One person leans on two of these grips to push a probe into soil. Each grip screws onto an M12 x 1 stud that stands 16 mm out of a flat steel strap, 30 mm wide with a Ø13 hole, and must clamp that strap against the instrument's head. A gloved palm presses with 556 N, square to the stud, centred 108.5 mm from the strap. The grip may reach 170 mm from the strap. It is used outdoors in rain and mud, and 1,000 are needed a year.

The palm puts 556 x 108.5 = 60 N m on the joint. The stud alone would bend, so the grip needs a broad, square face that is pulled hard against the strap.

I take Ø25.4 bright bar in 6061-T6, 155 mm long. It fills a gloved hand and stays light. Beside the tapped hole the bending stress is 60,300 / 1,530 = 39 MPa, far below yield.

The thread runs 18 mm deep for the 16 mm of stud, so the face seats before the stud bottoms, and the drilling goes on to 21 mm to give the tap room. The clamping edge has only a 0.5 mm chamfer, which keeps the face wide. The free end is rounded to 2.5 mm for the palm. The bar is faced, tapped and black anodised. It stays smooth, which is cheap but gives less hold in mud.

The model, in OpenSCAD:

```openscad
// Handle. The end that clamps the strap lies on z = 0.

$fn = 96;

DRILL_POINT = 118;
HANDLE_THREAD = 12;
HANDLE_CORE = 11;
MOUTH = 0.5;  // countersink beyond a thread
HANDLE_D = 25.4;
HANDLE_L = 155;
HANDLE_ROUND = 2.5;
GRIP_TAP = 18;
GRIP_DRILL = 21;
EDGE = 0.5;  // usual chamfer
eps = 0.01;

function drill_point(d) = d / 2 / tan(DRILL_POINT / 2);

// A countersunk tapped hole, sunk upwards from z = 0.
module tapped(thread, core, tap, drill, point = 0, mouth = MOUTH) {
    rotate_extrude()
        polygon([
            [0, -eps], [thread / 2 + mouth + eps, -eps], [thread / 2, mouth], [thread / 2, tap],
            [core / 2, tap], [core / 2, drill], [0, drill + point],
        ]);
}

module handle() {
    difference() {
        rotate_extrude()
            polygon([
                [0, 0], [HANDLE_D / 2 - EDGE, 0], [HANDLE_D / 2, EDGE],
                for (a = [0 : 360 / $fn : 90])
                    [HANDLE_D / 2 - HANDLE_ROUND + HANDLE_ROUND * cos(a),
                     HANDLE_L - HANDLE_ROUND + HANDLE_ROUND * sin(a)],
                [0, HANDLE_L],
            ]);
        // for the stud
        tapped(HANDLE_THREAD, HANDLE_CORE, GRIP_TAP, GRIP_DRILL, drill_point(HANDLE_CORE));
    }
}

handle();
```
